Rental robots get kicked. Their lower covers are 3 mm plastic, and a 500 N kick at ankle height would crack an unsupported rim. Design a support that the rim meets before it bends far. One shape must serve all eight places, 2,400 a year.

Datum: the outside of the cover's rim, 54 mm above the floor. From there the cover leans inwards by 3° going up. The chassis, a 4.8 mm steel plate, has its underside at 162.9 mm above the floor. Its edge lies 67 to 88.8 mm behind the datum, depending on the place. At the tightest place a suspension bracket starts 129 mm behind it.

The covers are formed and vary a little, so the support must not touch them at rest. The floor is mopped daily.

The only steel within reach is the plate's underside, between 89 and 129 mm behind the rim. The stay's foot uses that strip from 89 to 125 mm, so one shape fits all eight places. It is laser-cut from 3.04 mm S235, flat, and welded on edge, so the kick acts in its strong direction. It is painted with the chassis after welding, so that mop water does not rust it.

From the foot it slants down and out to an upright toe between 62 and 100 mm above the floor. The toe follows the cover's 3° lean and stands 1.5 mm behind its inner face, clear of the forming tolerance.

The arm is narrowest near the foot, about 26 mm. A 500 N kick at the toe's lower end acts on a lever of 92 mm there: 46,000 / 348 mm³ = about 132 N/mm², against a yield of 235. The toe's corners have 5 mm radius, so they do not cut into the plastic.

The part in CadQuery (millimetres):

```python
"""Cover stay. Backs a lower cover against a kick; x = 0 is the outside of the cover's rim, and z = 0 is the floor, 54 mm below the rim."""

import math
import cadquery as cq

WALL, DRAFT = 3, 3
LEAN = math.tan(math.radians(DRAFT))
SKIRT_Z = 54
CASTOR_H = 155
PAD_T = 7.94
SHEET_T = 3.04
UNDER_Z = CASTOR_H + PAD_T
STAY_GAP = 1.5
STAY_FOOT = (-125, -89)
STAY_TOE = (62, 100)

toe = [(-WALL - STAY_GAP - (z - SKIRT_Z) * LEAN, z) for z in STAY_TOE]
stay = (
    cq.Workplane("XZ")
    .polyline([(STAY_FOOT[0], UNDER_Z), (-30, STAY_TOE[0]), *toe, (STAY_FOOT[1], UNDER_Z)])
    .close()
    .extrude(SHEET_T / 2, both=True)
    .edges("|Y and (not >Z)")
    .fillet(5)
)

result = stay
```
